Six sliding jaws, 60° apart, grip drills and taps of 3 to 50 mm in a grinding chuck. This is jaw number 1. Depths are from the chuck's face, radii from its axis.

- Radial way: 12 mm wide, 13.5 mm deep. From 2 to 8 mm deep, a tongue on each side narrows it to 7.5 mm.
- Driving spiral: rib 2 mm thick, 10.25 to 12.25 mm deep, 4.5 mm pitch, between 24.7 and 35.2 mm radius at its middle. It opens counter-clockwise, seen from the front.
- At 24 mm grip the rib's middle crosses this jaw's centre line at 25.1, 29.6 and 34.1 mm.
- The spiral pushes inward with an estimated 2.85 kN at full key torque; grinding adds 100 N along the tool.
- Room: 50 mm in front of the face, and 65 mm radius at 50 mm grip.
- Abrasive dust.
- 500 of this jaw a year.

Square-ended jaws of this width would touch each other at 11.95 / tan 30° = 20.7 mm. The nose is therefore bevelled at 30° a side down to a 1 mm gripping land, and six jaws close on a 3 mm drill with room between them.

The jaw is milled from 16MnCr5 and case-hardened, as it rubs on tool, way and spiral in grit. Grooves 6.03 mm high run along both sides and ride on the 6 mm tongues with 0.03 mm of play.

It is 37 mm long, so at 3 mm grip it still reaches 38.5 mm radius, past the end of the spiral. Seven teeth, 2.3 mm thick, fit the 2.5 mm groove. Their outer faces have a 22 mm radius and their inner ones 36 mm, so they bear at the middle anywhere on the spiral.

At 50 mm only the first tooth carries the push, and the bevel leaves it about 8 mm wide: 6 × 2,850 × 2 / (8 × 2.3²) = 810 MPa if loaded at its tip, still to be tested.

The jaw stands out 44 mm. Its back slopes, so it deepens toward the chuck as the bending grows.

The part in OpenSCAD (millimetres):

```openscad
// Jaw 1. x runs outward from its gripping land, z forward from the chuck's face.

$fn = 360;

PLAY = 0.05;
FINE = 0.03;
JAWS = 6;
WAY_W = 12;
TONGUE = [-2, -8];
JAW_L = 37;
JAW_H = 44;
JAW_HEEL = 12.5;
JAW_TIP = 7.5;
JAW_LAND = 1;
JAW_NECK = 6.5;
JAW_TEETH = [-10, -12];
GRIP_D = 24;
SCROLL_PITCH = 4.5;
RIB_START = 25.1;
TOOTH_W = 2.3;
RIB_STEP = SCROLL_PITCH / JAWS;  // the rib lies this much further out at each next jaw
TOOTH_RADII = [22, 36];  // a jaw tooth's outer and inner face

number = 1;

half = (WAY_W - PLAY) / 2;
lead = SCROLL_PITCH / (2 * PI);
nose = (half - JAW_LAND / 2) / tan(180 / JAWS);
eps = 0.01;

// Where the middle of the rib crosses this jaw, from its gripping land; each jaw's lie a sixth of a pitch further out.
function jaw_gaps(number) =
    let (first = (RIB_START + (number - 1) * RIB_STEP - GRIP_D / 2) % SCROLL_PITCH)
    [for (k = [-1 : floor(JAW_L / SCROLL_PITCH)]) first + k * SCROLL_PITCH];

// The middles of the whole teeth.
function jaw_teeth(number) =
    [for (gap = jaw_gaps(number))
        let (x = gap + SCROLL_PITCH / 2)
        if (x > 2 && x < JAW_L - 2) x];

module blank() {
    rotate([90, 0, 0])
        linear_extrude(height = WAY_W, center = true)
            polygon([
                [0, JAW_TEETH[0]], [JAW_L, JAW_TEETH[0]], [JAW_L, JAW_HEEL],
                [JAW_TIP, JAW_H], [0, JAW_H]
            ]);
}

module tooth(x) {
    difference() {
        translate([x + TOOTH_W / 2 - TOOTH_RADII[0], lead])
            circle(TOOTH_RADII[0]);
        translate([x - TOOTH_W / 2 - TOOTH_RADII[1], lead])
            circle(TOOTH_RADII[1]);
    }
}

module teeth() {
    translate([0, 0, JAW_TEETH[1]])
        linear_extrude(height = JAW_TEETH[0] - JAW_TEETH[1] + eps)
            for (x = jaw_teeth(number))
                tooth(x);
}

// the bevelled nose lets six jaws close on a small drill
module plan() {
    linear_extrude(height = 2 * (JAW_H + eps), center = true)
        polygon([
            [0, -JAW_LAND / 2], [nose, -half], [JAW_L, -half],
            [JAW_L, half], [nose, half], [0, JAW_LAND / 2]
        ]);
}

module jaw() {
    difference() {
        intersection() {
            union() {
                blank();
                teeth();
            }
            plan();
        }
        for (side = [-1, 1])
            translate([0, side * (JAW_NECK / 2 + 2), (TONGUE[0] + TONGUE[1]) / 2])
                cube([2 * (JAW_L + eps), 4, TONGUE[0] - TONGUE[1] + FINE], center = true);
    }
}

jaw();
```
